- Joins a camera platform to the upright side plate at one of its corners. The platform tilts, and is clamped by hand.
- Datum: the axis of the M4 × 12 clamp screw, which comes in from the side through a 0.8 mm washer and the 3 mm side plate.
- The platform's underside lies 5 mm above this axis. Two countersunk M3 × 8 screws come down through its 3 mm, at 4.5 and 13.5 mm from the axis toward the platform's middle, and 4.5 mm in from the side plate's face.
- Room: 9 mm below the axis when level, where a nut stands up out of the deck.
- Load: up to 22 N, when a 1.5 kg camera at 3 g sits over one end; the clamp screw is tightened again and again.
- 800 a year, used at all four corners.

Three threads in two directions call for a solid block, and 6061-T6 flat bar mills easily and is strong enough for 22 N. The outline and the clamp thread are cut from the side in one setting. The back is then faced off, as either face may rub on a side plate, and the two platform threads follow from above.

The block is 9 mm wide. This puts the M3 screws on its centreline and gives the M4 screw 8.2 mm of thread, about twice its diameter, which suits a screw that is often retightened.

Round the axis the block is a barrel of 4 mm radius, so it can turn close above whatever lies below. From there a 6 mm thick foot runs 18 mm under the platform. The M3 screws reach 5 mm into it. One shape fits all four corners when turned round.

The part in FreeCAD (millimetres):

```python
"""Platform block. The barrel's axis is z; the face that carries the platform looks to +y."""

import math
import FreeCAD as App
import Part
from FreeCAD import Vector

BLOCK_W, BLOCK_L, BLOCK_H, BARREL_R, BARREL_DROP, BLOCK_SCREWS = 9, 18, 6, 4, 5, (4.5, 13.5)


def lobe(x, y, radius):
    """A stop of an outline that it wraps round; a plain (x, y, radius) is a rounded corner."""
    return x, y, radius, True


def contour(stops):
    """A face of straight lines and tangent arcs through corners and round lobes, anticlockwise."""
    count, edges, lines = len(stops), [], []
    wrap = [s[2] if len(s) > 3 else 0 for s in stops]
    at = [Vector(s[0], s[1], 0) for s in stops]
    for a in range(count):
        b = (a + 1) % count
        span = at[b] - at[a]
        turn = math.degrees(math.asin((wrap[a] - wrap[b]) / span.Length))
        way = App.Rotation(Vector(0, 0, 1), turn).multVec(span).normalize()
        out = Vector(way.y, -way.x, 0)
        lines.append([at[a] + out * wrap[a], at[b] + out * wrap[b], way])
    for k, stop in enumerate(stops):
        before, after = lines[k - 1], lines[k]
        inward = (after[2] - before[2]).normalize()
        if wrap[k]:
            middle = at[k] - inward * wrap[k]
        else:
            half = before[2].getAngle(after[2]) / 2
            trim = stop[2] * math.tan(half)
            before[1], after[0] = at[k] - before[2] * trim, at[k] + after[2] * trim
            middle = at[k] + inward * (stop[2] / math.cos(half) - stop[2])
        edges.append(Part.Arc(before[1], middle, after[0]).toShape())
    edges += [Part.LineSegment(a, b).toShape() for a, b, _ in lines]
    return Part.Face(Part.Wire(Part.sortEdges(edges)[0]))


profile = contour([lobe(0, 0, BARREL_R), (6, BARREL_DROP - BLOCK_H, 4), (BLOCK_L, BARREL_DROP - BLOCK_H, 1.5),
                   (BLOCK_L, BARREL_DROP, 0.5), (0, BARREL_DROP, 1)])
profile.translate(Vector(0, 0, -BLOCK_W / 2))
block = profile.extrude(Vector(0, 0, BLOCK_W))

block = block.cut(Part.makeCylinder(4 / 2, 2 * BLOCK_W, Vector(0, 0, -BLOCK_W)))  # tapped M4
for x in BLOCK_SCREWS:
    block = block.cut(Part.makeCylinder(1.5, 3 * BLOCK_H, Vector(x, -1.5 * BLOCK_H, 0), Vector(0, 1, 0)))

result = block
Part.show(result)
```
